Inside a slim actuator, a small DC motor drives a planetary gear on the same axis. This part joins the motor to the gear's case and keeps them in line.

Datum: the motor's front face, forwards.

- Motor: 13 mm pilot, 4.5 mm high; two M3 threads 25 mm apart, 5 mm deep; 35.8 mm can.
- Gear case: recess of 33 mm bore, from 1 to 7.5 mm, ending at the gear teeth. Two M3 x 8 screws come in radially through its wall at 4.25 mm, 16° short of opposite each other and about square to the motor's holes. Their tips reach 10.3 mm radius.
- A hardened washer, 0.5 mm thick with a 9 mm hole, lies against the teeth and must be held there. Planet gears run on its other side.
- The pinion, 8.3 mm across, turns in the middle.
- Torque: 0.25 N m at stall.
- Greased, closed in; 20,000 a year.

Alignment is what matters here, because the pinion's mesh depends on it; the load is slight. At stall each radial screw sees 0.25 / 0.0165 / 2 = 8 N. Aluminium 6061-T6, turned from bar, is ample, and the rim and pilot bore are cut in one chucking so that they run true to each other.

- **Fits.** The rim is 32.9 mm in the 33 mm recess, and the bore 13.05 mm on the 13 mm pilot.
- **Thickness.** At 7 mm the plate fills the recess up to the washer and shuts it in against the teeth. It also leaves metal on both sides of the radial M3 threads.
- **Motor screws.** Their holes are countersunk, so that the heads lie below the face and the washer lies flat. An M3 x 10 screw then reaches about 3 mm into the motor.
- **Radial holes.** They run through to the bore, so the taps have a free exit.

The model, in CadQuery:

```python
"""Motor plate."""

import cadquery as cq

RIB_ANGLES = (90, 210, 330)
PILOT_D = 13
MOTOR_HOLES = 25
PLATE_X = 96.5
PLATE_T = 7
SPIGOT_D = 32.9
SPIGOT_L = 6.5
TEETH_L = 21.5
THRUST_T = 0.5
TEETH_X = PLATE_X + PLATE_T + THRUST_T
RING_X = TEETH_X - SPIGOT_L
RING_L = TEETH_L + 2 * SPIGOT_L
GEAR_SCREW_XS = (RING_X + SPIGOT_L / 2, RING_X + RING_L - SPIGOT_L / 2)
GEAR_ANGLES = (RIB_ANGLES[1] - 22, RIB_ANGLES[2] + 22)  # the radial screws, each 22 degrees from a rib inside the tube around the gear case, so that their heads pass beside the ribs


plate = (
    cq.Workplane("XY")
    .circle(SPIGOT_D / 2)
    .circle((PILOT_D + 0.05) / 2)
    .extrude(PLATE_T)
    .faces(">Z")
    .workplane(origin=(0, 0, PLATE_T))
    .pushPoints([(0, -MOTOR_HOLES / 2), (0, MOTOR_HOLES / 2)])
    .cskHole(3.4, 7, 90)
)

gear_screw = (
    cq.Workplane("YZ", origin=(SPIGOT_D / 2, 0, GEAR_SCREW_XS[0] - PLATE_X))
    .circle(1.5)
    .extrude(-12)  # M3
)
for angle in GEAR_ANGLES:
    plate = plate.cut(gear_screw.rotate((0, 0, 0), (0, 0, 1), angle))

result = plate
```
